This part carries the torque of a small gearmotor from its keyed shaft into a 12 mm steel crank, which closes the hub's outer end. Measured from the motor's mounting face, a pilot rim stands 4 mm high and the 16 mm shaft ends at 24 mm, where the crank's inner face lies. The key is 5 mm wide, stands 2 mm above the shaft and runs from 5 to 23 mm. Rated torque is 18 N m and the driver lets through 25 N m, reversing under load; a screw in the shaft's end holds the crank on. Three go into each figure, 180 a year.

The key has to carry everything, so the hub should cover its whole length. I make it 19 mm long, from 5 to 24 mm, which also leaves 1 mm of air over the motor's pilot. At 18 N m the key bears 18 / 0.008 = 2.25 kN on 18 x 2 mm, or 63 MPa; at 25 N m it is 87 MPa.

It is turned from 28 mm bright S355 bar, which welds well to the crank. The bore is reamed to 16 mm for a close fit, because play would hammer the key at each reversal. The keyway is broached right through, 10.3 mm from the axis, with 0.3 mm of air over the key. That leaves 3.4 mm of wall at its corners. Both mouths of the bore have a 0.5 mm lead-in, so the hub starts easily on the shaft.

The part in build123d (millimetres):

```python
"""Small crank hub. z = 0 is its inner end, 5 mm out from the motor's mounting face; the crank lies on its outer end, at z = 19."""

from collections import namedtuple
from build123d import *

Motor = namedtuple("Motor", "radius depth can can_l offset shaft shaft_l key key_h key_l screw holes throw hub")
SMALL = Motor(46, 62, 60, 110, 34, 16, 24, 5, 2, 18, 6, 52, 25, 28)
PILOT_H = 4
HUB_FOOT = PILOT_H + 1
KEY_PLAY = 0.3
LEAD_IN = 0.8
BORE_EDGE = 0.5
UP = (Align.CENTER, Align.CENTER, Align.MIN)


def round_piece(d, length, bore=0, edge=LEAD_IN):
    with BuildPart() as part:
        Cylinder(d / 2, length, align=UP)
        chamfer(part.edges().filter_by(GeomType.CIRCLE), edge)
        if bore:
            Cylinder(bore / 2, length, align=UP, mode=Mode.SUBTRACT)
    return part.part


def reamed(blank, bore, *mouths):
    """A bore along z, with a lead-in at each mouth (its height, and 1 if the metal lies above it)."""
    with BuildPart() as part:
        add(blank)
        Hole(bore / 2)
        with Locations(*[Plane((0, 0, z), z_dir=(0, 0, way)) for z, way in mouths]):
            Cone(bore / 2 + BORE_EDGE, bore / 2 - BORE_EDGE, 2 * BORE_EDGE, align=UP, mode=Mode.SUBTRACT)
    return part.part


motor = SMALL

length = motor.shaft_l - HUB_FOOT
blank = reamed(round_piece(motor.hub, length), motor.shaft, (0, 1), (length, -1))
with BuildPart() as hub:
    add(blank)
    Box(motor.shaft / 2 + motor.key_h + KEY_PLAY, motor.key, length, align=(Align.MIN, Align.CENTER, Align.MIN),
        mode=Mode.SUBTRACT)  # keyway to DIN 6885

result = hub.part
```
